A motor's speed controller sits in a drum on a drone's arm and must lose its heat to the metal floor below. Design the piece that fills the space between them. The datum is the drum's axis.

- Circuit board: 58 mm across, its underside 2.2 mm above the floor, live at 22.2 V and uneven with solder.
- Two round bosses, 6.5 mm across, carry the board 7 mm to each side of the axis. One M2.5 screw in each holds it down.
- Soldered wire holes, 2.15 mm across: the nearest is centred 22.5 mm from the axis.
- Floor vents: six of 5 mm, on a radius of 26 mm, to stay open.
- Heat: about 7 W at full thrust, taken as 2% of 355 W.
- 1,200 pieces a year.

The filler has to insulate, follow the solder and conduct heat, which points to filled silicone sheet. It is soft and flat, so a steel-rule die cuts it in one stroke.

I take sheet 2.5 mm thick for the 2.2 mm space. The board squeezes it by 0.3 mm, or 12%, which keeps it in contact on both faces with only two screws pulling.

The disc is 42 mm across. Before it is squeezed, its edge lies 0.4 mm inside the nearest wire hole and 2.5 mm inside the vents. Silicone keeps its volume, so the squeeze drives the edge out by about 1.2 mm. It then touches the solder at that hole, which does no harm to a soft insulator, and still leaves about 1.3 mm to the vents, so it is about as large as it can be. Two 7 mm eyes go over the bosses with 0.25 mm to spare all round, and they also keep the disc in place.

Squeezed, the pad has about 1,500 mm² of contact. With a filler of 3 W/m K, 7 W would cross it with a drop of about 3.5 K.

CAD program (CadQuery, mm):

```python
"""Thermal pad."""

import math
import cadquery as cq

ESC_SCREW_PITCH = 14
ESC_PAD_D = 42
ESC_PAD_EYE = 7
ESC_PAD_T = 2.5  # free; the board squeezes it by 12%


def polar(r, angle, across=0):
    """The point at radius r along a direction, and across to its left."""
    c, s = math.cos(math.radians(angle)), math.sin(math.radians(angle))
    return (r * c - across * s, r * s + across * c)


def circle_of(d, count, start=0):
    return [polar(d / 2, start + 360 * k / count) for k in range(count)]


ESC_SCREWS = circle_of(ESC_SCREW_PITCH, 2)

pad = (
    cq.Workplane("XY")
    .circle(ESC_PAD_D / 2)
    .pushPoints(ESC_SCREWS)
    .circle(ESC_PAD_EYE / 2)
    .extrude(ESC_PAD_T)
)

result = pad
```
